- Carries an encoder's glass disc on the rear end of a motor shaft, at up to 4500 rpm, and fixes its angle to the shaft.
- Datum: the shaft's shoulder, z = 0, z rearward.
- Shaft end: 7.98 mm across, 7.5 mm long, M3 thread in its end. A flat 3.3 mm from the axis covers the last 4.5 mm.
- Disc: bore 10.1 mm with a flat 4.35 mm from the axis, 0.76 mm thick, underside at z = 9. Its flat must line up with the shaft's.
- Detector face: z = 10.2, over the disc's tracks. It must never be touched, even before the hub is screwed down.
- Circuit board: underside at z = 11.1, with a 7.5 mm hole on the axis.
- Base plate: 15 mm hole, z = 0 to 2. Lamp holder: 10 mm from the axis, z = 4.2 to 7.2.
- 30,000 a year.

The disc's height and wobble both come from this piece, so it is turned from C360 brass bar, which cuts cleanly and takes a small thread.

The 8 mm bore is 8.0 mm deep and the shaft end only 7.5, so a central M3 screw draws the hub onto the shoulder, not onto the shaft's end. The body is 14 mm across and passes the base's 15 mm hole. An 18 mm flange supports the disc and stays 1 mm inside the lamp holder.

The 10 mm spigot leaves the disc's bore 0.1 mm of play, so the disc can be centred by its tracks while its glue sets. The spigot's flat, 4.3 mm from the axis, clocks it. An M3 set screw at z = 5, on the same side, bears on the shaft's flat and passes that angle on.

The spigot ends at z = 10.8. If the loose hub lifts straight, it meets the board after 0.3 mm, while the disc is still short of the detector, 0.44 mm away. The screw goes in through the board's hole.

The spigot alone does not keep a tilted disc off the detector. Under the board but off the shaft, a loose hub can tilt in the base's hole, and 1.6 degrees closes the 0.44 mm at the detector's outer edge, 16 mm from the axis. So the spigot's hole is not a plain 3.4 mm but an M4 thread, which the M3 screw still passes. The encoder is built on a dummy shaft. Before it comes off, an M4 screw with a 10 mm collar is put in through the board's hole and holds the hub flat against the board, with the disc 0.14 mm short of the detector. The screw is 4 mm long under its collar: 1.6 mm lies in the board and 2.4 mm in the 2.8 mm thread, so it stays out of the bore. It is taken out once the encoder sits on the motor, with 7.2 mm of the shaft in the bore. The 0.02 mm of play there lets the disc tilt by only 0.04 mm at the detector's outer edge, which with the lift of 0.3 mm makes 0.34 mm of the 0.44.

The model, in build123d:

```python
"""Encoder hub."""

from build123d import *

COVER_Z = 90  # the shaft's shoulder; like SHAFT_REAR_Z and DISC_Z, counted from the motor's mounting face
HOLD_THREAD = 4  # M4, which the M3 screw passes; a collared screw in it holds the hub square against the board while it is off the shaft
HUB_BORE = 8
SHAFT_REAR_Z = 97.5
HUB_D, HUB_FLANGE_D, HUB_FLANGE_T, HUB_SPIGOT_D = 14, 18, 1.5, 10
HUB_SPIGOT_H = 1.8  # if the hub lifts without tilting, the spigot meets the board before the disc meets the detector
DISC_FLAT = 4.3
HUB_EDGE = 0.3
SET_SCREW_Z = 5
DISC_Z = 99
FROM_X = (Align.MIN, Align.CENTER, Align.MIN)


def figure(corners, plane=Plane.XY):
    """A closed outline through corners (u, v), or (u, v, radius) where they are rounded."""
    with BuildSketch(plane) as sketch:
        Polygon(*[c[:2] for c in corners], align=None)
        for u, v, radius in (c for c in corners if len(c) == 3):
            fillet(sketch.vertices().sort_by_distance((u, v, 0))[0], radius)
    return sketch.sketch


def half_section(*corners):
    """The section (r, z) of a round piece."""
    return figure(corners, Plane.XZ)


HUB_SEAT = DISC_Z - COVER_Z
HUB_BORE_DEEP = SHAFT_REAR_Z - COVER_Z + 0.5  # the hub is drawn onto the shaft's shoulder, not its end

top, edge = HUB_SEAT + HUB_SPIGOT_H, HUB_EDGE
with BuildPart() as hub:
    revolve(half_section(
        (HUB_BORE / 2 + edge, 0), (HUB_D / 2 - edge, 0), (HUB_D / 2, edge), (HUB_D / 2, HUB_SEAT - HUB_FLANGE_T), (HUB_FLANGE_D / 2, HUB_SEAT - HUB_FLANGE_T),
        (HUB_FLANGE_D / 2, HUB_SEAT), (HUB_SPIGOT_D / 2, HUB_SEAT), (HUB_SPIGOT_D / 2, top - edge), (HUB_SPIGOT_D / 2 - edge, top),
        (HOLD_THREAD / 2, top), (HOLD_THREAD / 2, HUB_BORE_DEEP), (HUB_BORE / 2, HUB_BORE_DEEP), (HUB_BORE / 2, edge)), Axis.Z)
    with BuildSketch(Plane.YZ.offset(1)):
        with Locations((0, SET_SCREW_Z)):
            Circle(3 / 2)
    extrude(amount=HUB_D, mode=Mode.SUBTRACT)
    with Locations((DISC_FLAT, 0, HUB_SEAT)):
        Box(HUB_D, HUB_D, HUB_SPIGOT_H, align=FROM_X, mode=Mode.SUBTRACT)

result = hub.part
```
